- Holds the upper bearing of a flying rope drum and turns with the drum.
- Datum: the drum's axis and the top face of its upper flange.
- Bearing: 25 × 32 × 4 mm, thin-walled, standing on the flange, which has a 30 mm bore. Its outer ring is 1 mm wide in the radial direction, and only that may be touched.
- Three M2 × 6 screws come up through the 1.5 mm flange on a 39 mm circle.
- Six screw heads, 5.7 mm across, stand on the flange on a 52 mm circle.
- Fixed parts begin 7 mm above the flange, except for the sleeve that carries the bearing: its 27 mm shoulder meets the inner ring 4 mm above the flange and runs up from there.
- Loads: up to 7 N sideways from the rope, and about 3 N hanging.
- Up to 550 rpm, indoors, dry.
- Ten a year; low mass matters.

Acetal is strong enough for 7 N, takes M2 threads and makes a ring of about 7 g, half what aluminium would weigh. It also gives a gentle press fit. The seat is 0.06 mm under the bearing's 32 mm, and the plastic yields to that instead of squeezing the thin race.

The seat is 4 mm deep, the bearing's own width. Above it a 1.5 mm lip closes in to a 30 mm bore, so lip and flange trap the outer ring and touch nothing else. The lip clears the fixed 27 mm shoulder inside it by 1.5 mm all round. Seat and lip are bored in one chucking, which keeps them true to each other.

The outside is 46 mm, just inside the six screw heads, which begin at 46.3. The screws' circle leaves 2.5 mm of wall on each side of the holes. The height of 5.5 mm gives the M2 screws 4.5 mm of thread and stays 1.5 mm below the fixed parts over it.

The model, in OpenSCAD:

```openscad
// Bearing ring.

$fn = 96;

UPPER_FLANGE_BORE = 30;
CARRIER_D = 46;
CARRIER_LIP = 1.5;
CARRIER_SCREW_R = 19.5;
CARRIER_PRESS = 0.06;
DRUM_BEARING = [25, 32, 4, 27.4, 27.8];  // 6705

eps = 0.01;

// A half section for revolving about z, from [diameter, height] corners.
module section(points) {
    polygon([for (p = points) [p[0] / 2, p[1]]]);
}

seat = DRUM_BEARING[1] - CARRIER_PRESS;
width = DRUM_BEARING[2];
top = width + CARRIER_LIP;

module ring() {
    difference() {
        rotate_extrude()
            section([
                [seat + 0.6, 0], [CARRIER_D, 0], [CARRIER_D, top - 1], [CARRIER_D - 2, top],
                [UPPER_FLANGE_BORE, top], [UPPER_FLANGE_BORE, width], [seat, width], [seat, 0.3]
            ]);
        for (i = [0:2])
            rotate([0, 0, 30 + i * 120])
                translate([CARRIER_SCREW_R, 0, -eps])
                    cylinder(h = top + 2 * eps, d = 2);
    }
}

ring();
```
